- Holds a plug-in soldering tip cartridge against the nose of a robot's iron; undone at each tip change.
- Datum: the nose's end face, z = 0, tip downward.
- Iron: male M9 × 0.75 thread from z = 7 down to 0; above it a Ø10 shank begins at z = 8.5.
- Cartridge: a Ø8 collar, 1 mm thick, rests on the nose's end. Below it the body is Ø7. From z = -26 it tapers to Ø5.2, its cone 31° from the flat, and the point ends at z = -49.
- A wire needle approaches the point at 40° above level. Stay within 12 mm of the axis, and slimmer toward the tip, to reach between components.
- The tip runs at 380 °C; the shank may reach 200 °C. Little heat should pass back.
- Turned by hand with a common spanner, cold.
- Annual quantity 300, one per robot.

The cartridge has two surfaces to clamp: its collar and its cone. A screwed sleeve with a conical lip pulls on the cone and presses the collar to the nose.

Stainless 303 suits the heat, turns well and conducts poorly. The lower part is Ø9 over a 7.1 mm bore, a wall of 0.95 mm and 24 mm² of section. From 380 to 200 °C over 19.5 mm it passes 16 × 24 × 10⁻⁶ × 180 / 0.0195, about 3.5 W.

The lip's opening is 5.6 mm: the Ø5.2 nose passes, the Ø7 body does not. Its seat has the cartridge's own slope, so the load spreads over a ring.

The upper part is Ø14, with two flats 12 mm apart for a spanner. They leave 1.5 mm of wall over the thread, which is enough for a joint that carries only its own clamping. The whole sleeve is 35.5 mm long and is turned from bar, then the flats are milled. Anti-seize paste is needed on the thread.

The model, in build123d:

```python
"""Tip sleeve, tip downward. The nose's end face, the brief's z = 0, lies at z = -65 here."""

import math
from build123d import *

def pair(half, middle=0):
    return (middle - half, middle + half)


NOSE_THREAD = (9, 0.75)
SLEEVE_TOP, SLEEVE_NUT, SLEEVE_FLATS, SLEEVE_D, SLEEVE_END = -57.5, 14, 12, 9, -93
TIP_SEAT = -91
TIP_D = 7
DOWN = (Align.CENTER, Align.CENTER, Align.MAX)
CUT = Mode.SUBTRACT


def spots(face, level, points=((0, 0),)):
    """Places on a face such as "-y", their z pointing out of it; points give the other two coordinates."""
    k = "xyz".index(face[1])
    out = [(1 if face[0] == "+" else -1) * (i == k) for i in range(3)]
    return [Plane((*p[:k], level, *p[k:]), (0, 1, 0) if k == 0 else (1, 0, 0), out).location for p in points]


def outline(points, plane=Plane.XY):
    """A closed sketch; a third number rounds that corner."""
    area = sum(a[0] * b[1] - b[0] * a[1] for a, b in zip(points, points[1:] + points[:1]))
    with BuildSketch(plane) as sketch:
        Polygon(*[p[:2] for p in (points if area > 0 else points[::-1])], align=None)
        for radius in sorted({p[2] for p in points if len(p) > 2 and p[2]}):
            fillet([v for v in sketch.vertices() if any(p[2:] == (radius,) and math.dist(p[:2], (v.X, v.Y)) < 1e-4 for p in points)], radius)
    return sketch.sketch


def block(x0, x1, y0, y1, z0, z1, mode=Mode.ADD):
    with Locations(((x0 + x1) / 2, (y0 + y1) / 2, (z0 + z1) / 2)):
        Box(abs(x1 - x0), abs(y1 - y0), abs(z1 - z0), mode=mode)


def lathe(profile, mode=Mode.ADD):
    """Revolves (radius, z) points about z."""
    revolve(outline(profile, Plane.XZ), Axis.Z, mode=mode)


def drill(places, d, depth):
    with Locations(*places):
        Cylinder(d / 2, depth, align=DOWN, mode=CUT)


def turned(profile):
    """A solid of revolution from its outside, given from the top down."""
    lathe([(0, profile[0][1]), *profile, (0, profile[-1][1])])


SEAT_SLOPE = math.tan(math.radians(31))  # a drill's point of 118 degrees
SLEEVE = [(SLEEVE_NUT / 2, SLEEVE_TOP), (SLEEVE_NUT / 2, SLEEVE_TOP - 10), (SLEEVE_D / 2, SLEEVE_TOP - 14), (SLEEVE_D / 2, SLEEVE_END + 1), (SLEEVE_D / 2 - 1, SLEEVE_END)]
SLEEVE_BORE, SLEEVE_LIP, SLEEVE_THREAD_L, SLEEVE_FLAT_L = TIP_D + 0.1, 5.6, 8.7, 12

r, (thread, pitch) = SLEEVE_BORE / 2, NOSE_THREAD
with BuildPart() as sleeve:
    turned(SLEEVE)
    drill(spots("+z", SLEEVE_TOP), thread, SLEEVE_THREAD_L)
    drill(spots("+z", SLEEVE_TOP), thread - pitch, SLEEVE_THREAD_L + 2)
    lathe([(0, SLEEVE_TOP), (r, SLEEVE_TOP), (r, TIP_SEAT + (r - TIP_D / 2) * SEAT_SLOPE), (0, TIP_SEAT - TIP_D / 2 * SEAT_SLOPE)], CUT)  # its lip draws the cartridge against the iron's nose
    drill(spots("-z", SLEEVE_END), SLEEVE_LIP, 5)
    for side in (1, -1):  # for the spanner
        block(side * SLEEVE_FLATS / 2, side * SLEEVE_NUT, *pair(SLEEVE_NUT), SLEEVE_TOP - SLEEVE_FLAT_L, SLEEVE_TOP, CUT)

result = sleeve.part
```
